The canopy closes the top of a 20 g toy quadcopter, shuts in its four motors and clamps its circuit board. Heights count from the seam with the lower frame, distances from the middle. Each diagonal has a 1.4 mm tapping screw from below at 16.3 mm, its tip at +2.5, through a board ear whose top lies at -0.3; a 6 mm motor at 28.3 mm, its face at +5.4, with a 3.3 mm propeller hub turning from +6.4 upward; and at 36.3 mm a 2.9 mm frame boss up to +1.9, whose screw comes from above through a guard that sits at +2.8 round an 8.6 mm bore centred on the motor. A charging jack, 4.2 mm wide and up to +3.1, stands out of the tail to 14 mm. Blades sweep above +9.5. A knock puts 18 N on the crown; 200,000 are needed a year.

Everything under this cover is set in from above, so it can be one ABS moulding of about 1 mm skin that drops on afterwards. The crown is domed and ends at +7.2, clear of the blades.

Over each motor stands a collar. Its bore is 6.3 mm at the top, and its 1 mm roof lies 0.25 mm above the can, so the motor is shut in but not squeezed. A 4.2 mm hole passes the hub. Outside, the collar is about 8.3 mm across where the guard's ring sits.

Four 3.9 mm posts come down on the board's ears, and the lower screws bite 2.8 mm into them. At the tips, sockets with 0.1 mm play a side take the frame's bosses. The screw passes freely there, so it clamps guard, canopy and frame together.

A small hump makes room for the jack. Its port, 4.7 mm wide, is open down to the seam: the canopy can be lowered over the jack, and the mould needs no slide.

CAD program (FreeCAD, mm):

```python
"""Canopy. z counts from the floor under the aircraft, so the seam lies at z = 12.5; x points to the nose."""

import math
import FreeCAD as App
import Part
from FreeCAD import Vector

ROTOR_SQUARE = 40
ARM = ROTOR_SQUARE / math.sqrt(2)
ARMS = {"front left": 45, "front right": -45, "rear right": -135, "rear left": 135}
SKIN = 1  # wall of both shells
SEAM = 12.5
DRAFT = 1
CANOPY_ROWS = [
    (12.5, 13.3, 13.0, 16.6, 3.6, 23.8, 2.3, 27.6, 5.4, 31.5),
    (13.6, 13.0, 12.7, 16.4, 3.4, 23.7, 2.2, 27.5, 5.1, 31.1),
    (14.7, 11.7, 11.9, 15.8, 2.7, 23.0, 1.8, 27.2, 3.7, 30.0),
    (15.5, 10.2, 11.1, 14.2, 2.0, 20.5, 1.2, 24.5, 0.8, 26.0),
    (16.3, 8.7, 10.3, 10.8, 2.3, 13.4, 1.4, 15.2, 0.8, 16.0),
    (17.4, 7.1, 9.3, 8.2, 2.7, 9.2, 1.6, 9.8, 0.9, 10.0),
    (18.6, 5.0, 7.5, 5.9, 2.3, 6.3, 1.4, 6.5, 0.7, 6.6),
    (19.5, 2.6, 4.4, 3.3, 1.4, 3.4, 0.8, 3.5, 0.4, 3.5),
    (19.7, 0.8, 1.2, 0.95, 0.4, 1.0, 0.25, 1.0, 0.1, 1.0),
]
CANOPY_ROOM_ROWS = [
    (11.8, 12.5, 12.2, 16.3, 2.8, 23.8, 1.45, 27.6, 4.0, 30.2),
    (13.1, 12.2, 11.9, 16.1, 2.6, 23.7, 1.35, 27.4, 3.7, 29.8),
    (13.9, 11.1, 11.2, 15.6, 2.1, 22.9, 1.2, 26.9, 2.7, 28.9),
    (14.6, 9.8, 10.5, 14.0, 1.7, 20.4, 0.9, 24.3, 0.6, 25.6),
    (15.4, 8.3, 9.7, 10.5, 2.0, 13.1, 1.2, 14.9, 0.7, 15.6),
    (16.5, 6.7, 8.8, 7.8, 2.5, 8.8, 1.5, 9.4, 0.8, 9.6),
    (17.7, 4.7, 7.1, 5.6, 2.2, 6.0, 1.3, 6.2, 0.7, 6.3),
    (18.6, 2.4, 4.1, 3.1, 1.3, 3.2, 0.8, 3.3, 0.4, 3.3),
    (18.8, 0.7, 1.1, 0.85, 0.4, 0.9, 0.25, 0.9, 0.1, 0.9),
]
HUMP_END, HUMP_ROOT, HUMP_W, HUMP_TOP, HUMP_ROUND = -12.6, -5, 6.8, 17.3, 1.8
PORT_X, PORT_W, PORT_TOP = -12.8, 4.7, 15.9  # opening in the tail, out of which the charging socket stands
POD_R, COLLAR_R, SHOULDER_Z, COLLAR_HOLE = 4.6, 4.1, 15.3, 4.2
TIP_SCREW = 8
TIP_W = 4.9
TIP_BOSS_D, TIP_BOSS_TOP, TIP_PLAY = 2.9, 14.4, 0.1  # the guard's screw bites in a boss of the frame, which stands in a socket of the canopy
MOTOR_D = 6
MOTOR_L = 15
MOTOR_FOOT = 2.9
MOTOR_FACE = MOTOR_FOOT + MOTOR_L
COLLAR_PLAY, COLLAR_SEAT = 0.15, MOTOR_FACE + 0.25  # the collar shuts the motor in without bearing on it
COLLAR_TOP = COLLAR_SEAT + SKIN
SMALL_L = 5
SMALL_PILOT, SMALL_CLEAR = 1.1, 1.6
BODY_SCREW_R = 16.3
BODY_SCREW_Z = 10
POST_D = 3.9
FLIGHT_T = 0.8
FLIGHT_Z = 11.4
FLIGHT_TOP = FLIGHT_Z + FLIGHT_T

ORIGIN = Vector(0, 0, 0)
UP = Vector(0, 0, 1)


def swung(along, across, angle):
    c, s = math.cos(math.radians(angle)), math.sin(math.radians(angle))
    return along * c - across * s, along * s + across * c


def lean(height, angle=DRAFT):
    return abs(height) * math.tan(math.radians(angle))


def blend(a, b, share):
    return tuple(blend(u, v, share) if isinstance(u, (tuple, list)) else u + (v - u) * share for u, v in zip(a, b))


def eased(rows, count=18, first=1):
    """Rows with their corners rounded, at even steps: a loft through uneven sections bulges. first: how much more a row's first number counts."""
    def numbers(row):
        return [first * row[0], *row[1:]]

    for _ in range(4):
        rows = [rows[0], *[blend(a, b, share) for a, b in zip(rows, rows[1:]) for share in (0.25, 0.75)][1:-1], rows[-1]]
    run = [0]
    for a, b in zip(rows, rows[1:]):
        run.append(run[-1] + math.dist(numbers(a), numbers(b)))
    even = [rows[0]]
    for k in range(1, count - 1):
        s = run[-1] * k / (count - 1)
        i = max(j for j, length in enumerate(run) if length <= s)
        even.append(blend(rows[i], rows[i + 1], (s - run[i]) / (run[i + 1] - run[i])))
    return [*even, rows[-1]]


def turned(*profile):
    """A ring or disc about z from its (radius, z) corners."""
    points = [Vector(r, 0, z) for r, z in profile]
    return Part.Face(Part.makePolygon([*points, points[0]])).revolve(ORIGIN, UP, 360)


def peg(d, root, tip, draft=DRAFT):
    """A round boss or core pin along z, d across at its tip and wider at its root."""
    return turned((0, root), (d / 2 + lean(tip - root, draft), root), (d / 2, tip), (0, tip))


def pad(length, width, root, tip, draft=DRAFT):
    """A rectangular boss or pocket along z, of that size at its tip and wider at its root."""
    rims = []
    for z, more in ((root, lean(tip - root, draft)), (tip, 0)):
        x, y = length / 2 + more, width / 2 + more
        rims.append(Part.makePolygon([Vector(-x, -y, z), Vector(x, -y, z), Vector(x, y, z), Vector(-x, y, z), Vector(-x, -y, z)]))
    return Part.makeLoft(rims, True, True)


def on_arms(shape, along):
    """A copy of the shape on each arm, with its x pointing outward."""
    return [shape.translated(Vector(along, 0, 0)).rotated(ORIGIN, UP, angle) for angle in ARMS.values()]


def star(z, side, end, r1, w1, r2, w2, r3, w3, tip):
    """One level outline of the aircraft's X."""
    def flank(waist):
        d = waist / math.sqrt(2)
        run = min(0.42 * (d - w1), 0.36 * (r1 - d))
        return [(d, d), (d + run, d - run), (r1, w1), (r2, w2), (r3, w3)]

    quarter = [swung(r, -w, 45) for r, w in flank(end)] + [swung(tip, 0, 45)] + [swung(r, w, 45) for r, w in flank(side)[::-1]]
    knots = [float(k) for k in range(len(quarter) - 2)]
    mults = [4] + [1] * (len(knots) - 2) + [4]
    edges = []
    for sx, sy in ((1, 1), (-1, 1), (-1, -1), (1, -1)):
        curve = Part.BSplineCurve()
        curve.buildFromPolesMultsKnots([Vector(sx * x, sy * y, z) for x, y in quarter[::sx * sy]], mults, knots, False, 3)
        edges.append(curve.toShape())
    return Part.Wire(edges)


def canopy_body(depth):
    """The canopy's outside (depth 0), the room in it (1), or a skin between them."""
    rows = eased(blend(CANOPY_ROWS, CANOPY_ROOM_ROWS, depth), 30, 12)
    return Part.makeLoft([star(*row) for row in rows], True, False, False, 8)


def hump_body(wall, foot=SEAM):
    hump = pad(HUMP_ROOT - HUMP_END - 2 * wall, HUMP_W - 2 * wall, foot, HUMP_TOP - wall, draft=1.5)
    hump = hump.makeFillet(HUMP_ROUND - wall * 1.4, [e for e in hump.Edges if e.CenterOfMass.z > foot + 0.1])
    return hump.translated(Vector((HUMP_END + HUMP_ROOT) / 2, 0, 0))


def tip_boss(play=0.0):
    """The frame's boss for the guard's screw, or with play the canopy's socket for it."""
    r, lead_in = TIP_BOSS_D / 2 + play, 0.05 if play else 0.3
    return turned((0, SEAM - 0.5), (r + 0.06, SEAM - 0.5), (r, TIP_BOSS_TOP - lead_in), (r - lead_in, TIP_BOSS_TOP), (0, TIP_BOSS_TOP))


def tail_port():
    return pad(3.6, PORT_W, SEAM - 1, PORT_TOP, draft=0.6).translated(Vector(PORT_X, 0, 0))


def slot(length, r, z):
    """A level slot outline from the z axis outward, length between its centres."""
    return Part.Wire([
        Part.LineSegment(Vector(0, -r, z), Vector(length, -r, z)).toShape(),
        Part.Arc(Vector(length, -r, z), Vector(length + r, 0, z), Vector(length, r, z)).toShape(),
        Part.LineSegment(Vector(length, r, z), Vector(0, r, z)).toShape(),
        Part.Arc(Vector(0, r, z), Vector(-r, 0, z), Vector(0, -r, z)).toShape(),
    ])


def collar_body():
    """The end of a canopy arm: the collar over the motor, on its round shoulder, and the seat for the guard."""
    foot, waist = Vector(POD_R, 0, SEAM), Vector(POD_R - 0.04, 0, SHOULDER_Z - 1.1)
    neck, crown = Vector(COLLAR_R + 0.05, 0, SHOULDER_Z - 0.1), Vector(COLLAR_R - 0.02, 0, COLLAR_TOP)
    # the shoulder's arc leaves the waist in line with the wall below
    wall, chord = waist - foot, neck - waist
    span = chord.Length
    wall.normalize()
    chord.normalize()
    middle = waist + (wall + chord) * (span / (2 * (1 + wall.dot(chord))))
    sides = Part.makePolygon([neck, crown, Vector(0, 0, COLLAR_TOP), Vector(0, 0, SEAM), foot, waist])
    profile = Part.Wire([*sides.Edges, Part.Arc(waist, middle, neck).toShape()])
    collar = Part.Face(profile).revolve(ORIGIN, UP, 360)
    collar = collar.makeFillet(0.7, [e for e in collar.Edges if e.CenterOfMass.z > COLLAR_TOP - 0.01])
    seat = Part.makeLoft([slot(TIP_SCREW, TIP_W / 2, SEAM), slot(TIP_SCREW, TIP_W / 2 - lean(SHOULDER_Z - SEAM), SHOULDER_Z)], True, True)
    return collar.fuse(seat).removeSplitter()


def make_canopy():
    r = MOTOR_D / 2 + COLLAR_PLAY
    canopy = canopy_body(0).fuse(hump_body(0))
    canopy = canopy.fuse(on_arms(collar_body(), ARM))
    canopy = canopy.cut(canopy_body(1))
    canopy = canopy.cut(hump_body(SKIN, SEAM - 1))
    canopy = canopy.cut(tail_port())
    motor_room = turned((0, SEAM - 1), (POD_R - SKIN, SEAM - 1), (POD_R - SKIN - 0.1, SHOULDER_Z - SKIN - 0.2), (r + 0.03, SHOULDER_Z - SKIN + 0.3), (r, COLLAR_SEAT), (COLLAR_HOLE / 2, COLLAR_SEAT),
                        (COLLAR_HOLE / 2 + 0.05, COLLAR_TOP + 1), (0, COLLAR_TOP + 1))
    canopy = canopy.cut(on_arms(motor_room, ARM))
    # the screw passes freely, and clamps the canopy between guard and frame
    canopy = canopy.cut(on_arms(tip_boss(TIP_PLAY), ARM + TIP_SCREW))
    canopy = canopy.cut(on_arms(peg(SMALL_CLEAR, SEAM, SHOULDER_Z + 1, 0), ARM + TIP_SCREW))
    # posts that clamp the board, their roots buried in the sloping wall
    skin = canopy_body(0.6).rotated(ORIGIN, UP, -45).translated(Vector(-BODY_SCREW_R, 0, 0))
    post = peg(POST_D, HUMP_TOP, FLIGHT_TOP).common(skin)
    canopy = canopy.fuse(on_arms(post, BODY_SCREW_R))
    canopy = canopy.cut(on_arms(peg(SMALL_PILOT, FLIGHT_TOP - 1, BODY_SCREW_Z + SMALL_L + 0.4, 0), BODY_SCREW_R))
    return canopy.removeSplitter()


result = make_canopy()
Part.show(result)
```
